- Passes a push button's stroke to the arm that frees a breaker's closing springs, but only once per push.
- Pivot: a 5.95 mm stud on that arm, with 3.5 mm between arm and stud head. Its centre is the datum; the arm swings 10°.
- Button: stem 7.9 mm across, its axis level and 1.5 mm above the datum. The tip rests 50 mm in front and moves 8 mm toward the stud, with up to 80 N.
- Cam hub: centre 6 mm behind and 25.5 mm above the datum, radius 16.5, with a flat 13 mm from its centre. With the springs charged, the flat faces forward and down at 45°.
- While the flat faces the pawl, the button must find it. Once the round hub comes past, the pawl must drop clear under the held stem.
- A light spring lifts the pawl.

The pawl needs two arms: one for the button to push, one for the cam to knock. Both lie in one plane, so it is laser-cut from 3 mm 42CrMo4, which leaves 0.5 mm of play on the stud.

The nose arm is 43.8 mm long and level with the eye. The button pushes it straight at the stud, so the push doesn't tip the pawl down and the light spring is enough to hold it up.

The toe arm is 19.3 mm long and slopes up from the eye to a 3 mm radius that rests at the hub's flat. When the round hub arrives it turns the pawl about 9°. The nose then drops 43.8 × sin 8.8° = 6.7 mm, roughly 2 mm clear below the stem.

The eye is 6 mm in radius round a 6.1 mm bore, and both inside corners, beside the toe arm, have a 2 mm radius. The bore is drilled in a jig that locates on nose and toe, because their places set the timing. Nitriding hardens the rubbing edges.

The part in FreeCAD (millimetres):

```python
"""Release pawl. The button pushes its nose in line with its eye; its toe rides on the cam's hub.

The origin is on the stud's axis, with x to the back and y up. z counts from the middle of the breaker's mechanism, so the pawl lies from -22.5 to -19.5.
"""

import math
import FreeCAD as App
import Part
from FreeCAD import Vector

ORIGIN = Vector(0, 0, 0)


def polar(centre, radius, angle):
    return centre + Vector(radius * math.cos(math.radians(angle)), radius * math.sin(math.radians(angle)), 0)


def heading(start, end):
    return math.degrees(math.atan2(end.y - start.y, end.x - start.x))


def acos(ratio):
    return math.degrees(math.acos(ratio))


CAM = Vector(80, 192, 0)
CLOSE = Vector(31, 143, 0)
BUTTON_X = -21
RELEASE = Vector(74, 166.5, 0)
RELEASE_L = 43.8
RELEASE_EYE = 6
RELEASE_NOSE = 2
RELEASE_TOE = 3
RELEASE_BORE = 6.1
RELEASE_PAWL_X = (BUTTON_X - 1.5, BUTTON_X + 1.5)
CAM_HUB_FLAT = 13
RELEASE_TAIL = polar(polar(CAM, CAM_HUB_FLAT + RELEASE_TOE, heading(CAM, CLOSE)), 4.5, heading(CAM, CLOSE) - 90)


def lever_face(*eyes):
    """A face wrapped round eyes (centre, radius), listed anticlockwise."""
    normals = [heading(a, b) - acos((ra - rb) / a.distanceToPoint(b)) for (a, ra), (b, rb) in zip(eyes, eyes[1:] + eyes[:1])]
    edges = []
    for k, eye in enumerate(eyes):
        start, end = normals[k - 1], normals[k]
        middle = start + (end - start) % 360 / 2
        edges.append(Part.Arc(polar(*eye, start), polar(*eye, middle), polar(*eye, end)).toShape())
        edges.append(Part.LineSegment(polar(*eye, end), polar(*eyes[(k + 1) % len(eyes)], end)).toShape())
    return Part.Face(Part.Wire(edges))


def pad(face, start, end):
    return face.translated(Vector(0, 0, start)).extrude(Vector(0, 0, end - start))


nose = lever_face((ORIGIN, RELEASE_EYE), (Vector(-RELEASE_L, 0, 0), RELEASE_NOSE))
tail = lever_face((ORIGIN, RELEASE_TOE), (RELEASE_TAIL - RELEASE, RELEASE_TOE))
pawl = pad(nose, *RELEASE_PAWL_X).fuse(pad(tail, *RELEASE_PAWL_X)).removeSplitter()

# a 2 mm radius in both inside corners, where the tail leaves the eye and the nose
corners = [
    e for e in pawl.Edges
    if e.BoundBox.ZLength > 1
    and e.CenterOfMass.y > 0
    and math.hypot(e.CenterOfMass.x, e.CenterOfMass.y) < RELEASE_EYE + 4
]
pawl = pawl.makeFillet(2, corners)

start, end = RELEASE_PAWL_X
pawl = pawl.cut(Part.makeCylinder(RELEASE_BORE / 2, end - start + 2, Vector(0, 0, start - 1)))

result = pawl
Part.show(result)
```
